Job: hang a suspension lever's pivot under a robot's chassis plate.

- Datum: plate underside, middle of the part; the pivot runs along x, 78 mm below.
- Plate: M6 screws from above at x = ±11.5, and 4 mm dowels at y = ±14.
- Pivot pin: 12 mm shank, 54 mm long. Its outer end is tapped M6 and must be clamped. At its inner end a 16 mm step, 8 mm long, needs support but must be free to slide.
- Lever: a channel 50 mm wide, open at the top between 5 mm flanges, its middle at x = +1, its top 8 mm below the plate at rest. It swings up to 6°.
- One M4 screw for a cable clip, 49 mm below the plate on the inner side.
- Load: 150 N upward, 60 N fore and aft, 50 N along the pin; three times that over sills.
- Wet floor 45 mm below the pivot.
- 8,000 a year.

The lever needs support at both ends of its pin, so the part is a U that stands astride it. At 8,000 a year it is stamped and bent from 4 mm S235. The pivot holes are bored in line after bending, since bends would shift them. Zinc plating follows, since bare steel would rust over a wet floor.

The inside is 56 mm wide for a 54 mm shank. The outer leg has a 6.2 mm hole for the clamping screw; the inner has a 16 mm bore in which the pin's step slides. The bends may therefore stray by 2 mm either way without pinching the lever.

Force along the pin goes to the outer leg alone. Over a sill, 150 N × 74 mm = 11 N·m on a root 44 mm wide (117 mm³) gives 95 MPa, well under 235. Below the root the legs taper to 24 mm at the toe.

Press nuts in the top take the plate's screws, and tight dowel holes fix the position.

CAD program (FreeCAD, mm):

```python
"""Pivot fork. It hangs under the bottom plate, astride a lever, on two dowels and two screws; its outer leg is toward +x."""

import FreeCAD as App
import Part
from FreeCAD import Vector

PLATE_Z = 123
PIVOT_Z = 45
PIN_L = 54
PIN_HOLE = 6.2
PIN_STEP_D = 16
FORK_T, FORK_L, FORK_SPARE, FORK_HIP, FORK_TOE, FORK_TOE_R = 4, 44, 2, 16, 24, 10  # FORK_SPARE: width that its bends may gain or lose
FORK_W, FORK_DROP, PIVOT_RIM = PIN_L + FORK_SPARE, PLATE_Z - PIVOT_Z, 13
DOWEL_D = 4
DOWEL_GRIP = 0.02
MOTOR_CLIP_Z = 74
CLINCH = {3: 4.2, 4: 5.4, 5: 6.4, 6: 8.7}  # holes for press nuts, by thread


def pairs(*places):
    """Each place and its mirror image across x = 0."""
    return [(side * x, *rest) for x, *rest in places for side in (-1, 1)]


FORK_NUTS, FORK_PINS = pairs((11.5, 0)), [(0, -14), (0, 14)]


def fork_holes():
    """A fork's holes: mouth, way and size. The first two are bored in line after bending."""
    leg, down = FORK_W / 2 + FORK_T, (0, 0, -1)
    legs = [((-leg, 0, -FORK_DROP), (1, 0, 0), PIN_STEP_D), ((leg, 0, -FORK_DROP), (-1, 0, 0), PIN_HOLE), ((-leg, 0, MOTOR_CLIP_Z - PLATE_Z), (1, 0, 0), 4)]
    return legs + [((x, y, 0), down, d) for d, places in ((CLINCH[6], FORK_NUTS), (DOWEL_D - DOWEL_GRIP, FORK_PINS)) for x, y in places]


wall, toe = FORK_W / 2 + FORK_T, -FORK_DROP - PIVOT_RIM

# the outside of the fork, as a solid block
half = [(FORK_TOE / 2, toe), (FORK_L / 2, -FORK_HIP), (FORK_L / 2, 0)]
outline = half + [(-y, z) for y, z in half[::-1]]
leg = Part.makePolygon([Vector(-wall, y, z) for y, z in outline + outline[:1]])
fork = Part.Face(leg).extrude(Vector(2 * wall, 0, 0))
toes = [e for e in fork.Edges if abs(e.CenterOfMass.z - toe) < 1e-4 and abs(e.CenterOfMass.x) < 1e-4]
fork = fork.makeFillet(FORK_TOE_R, toes)

# the sheet is bent to a radius of its thickness
bends = [e for e in fork.Edges if abs(e.CenterOfMass.z) < 1e-4 and abs(e.CenterOfMass.y) < 1e-4]
fork = fork.makeFillet(2 * FORK_T, bends)
gap = Part.makeBox(FORK_W, 2 * FORK_L, -toe, Vector(-FORK_W / 2, -FORK_L, toe - FORK_T))
bends = [e for e in gap.Edges if abs(e.CenterOfMass.z + FORK_T) < 1e-4 and abs(e.CenterOfMass.y) < 1e-4]
fork = fork.cut(gap.makeFillet(FORK_T, bends))

for mouth, along, d in fork_holes():
    fork = fork.cut(Part.makeCylinder(d / 2, FORK_T, Vector(*mouth), Vector(*along)))

result = fork
Part.show(result)
```
